- A push rod in a robot's tilting linkage swings on an M6 screw at each end. This piece is the bearing between screw and rod.
- Rod: 12.7 mm square aluminium tube with 1.6 mm walls and 8.1 mm cross holes.
- Datum: the flat face of the lever that holds the screw. The rod's near side runs 1.6 mm from it.
- A washer and lock nut on the rod's far side are tightened hard, and the rod must still swing freely.
- Load: 400 N along the rod, either way, through a few tens of degrees at low speed.
- No regular oiling.
- Four a year.

The nut has to be tight while the rod stays free, so the bush itself takes the clamping and the rod turns on its outside. It is made of 42CrMo4 steel, quenched and tempered. Phosphor bronze is meant to run on hard steel and would gain nothing here: against either metal it is the softer aluminium of the rod's holes that wears, so they are greased at assembly and checked for wear between events.

A flange 12 mm across and 1.4 mm thick keeps the rod off the lever. The 8 mm body is 13.1 mm long for a 12.7 mm rod, which leaves 0.4 mm of end play once the washer is clamped against its end. Half of that play on the lever's side gives the 1.6 mm offset.

The rod bears through its two walls: 400 / (2 x 1.6 x 8) = 16 MPa, which suits slow swinging. The 6.1 mm bore is reamed to fit the screw. The whole bush is turned and parted off in one chucking.

The steel is there for the nut, which is tightened to an M6 screw's usual 10 N·m. That torque clamps with about 10 / (0.2 x 0.006) = 8.3 kN, and the washer, with its 6.4 mm hole, meets only 13 mm² of the chamfered end: 630 MPa, where hard-drawn phosphor bronze yields near 400 and this steel at 900. A thicker body would not pass through the rod's holes. The washer has to be of the 300 HV grade, because the common 200 HV one has a strength of only about 640 MPa and could dent. At a friction of 0.15 the flange grips the lever with about 1250 N against the rod's 400 N.

The model, in CadQuery:

```python
"""Rod bush, of quenched and tempered 42CrMo4, which stands the nut's full torque."""

import cadquery as cq

PIVOT = {6: 6.1, 8: 8.1, 10: 10.1, 12: 12.1}  # reamed holes, by the size of the pin in them
WASHER = 1.6
PLAY = 0.2  # end play on each side of the rod; the lock nut is tightened against the bush, not the rod
BUSH_FLANGE = WASHER - PLAY
PUSH_ROD = 12.7

# clamped on its pin, and the push rod turns on it
result = (
    cq.Workplane("XY")
    .circle(12 / 2)
    .extrude(BUSH_FLANGE)
    .faces("<Z")
    .edges()
    .chamfer(0.2)
    .union(
        cq.Workplane("XY", origin=(0, 0, BUSH_FLANGE))
        .circle(8 / 2)
        .extrude(PUSH_ROD + 2 * PLAY)
        .faces(">Z")
        .edges()
        .chamfer(0.2)
    )
    .cut(cq.Workplane("XY").circle(PIVOT[6] / 2).extrude(BUSH_FLANGE + PUSH_ROD + 2 * PLAY))
)
```
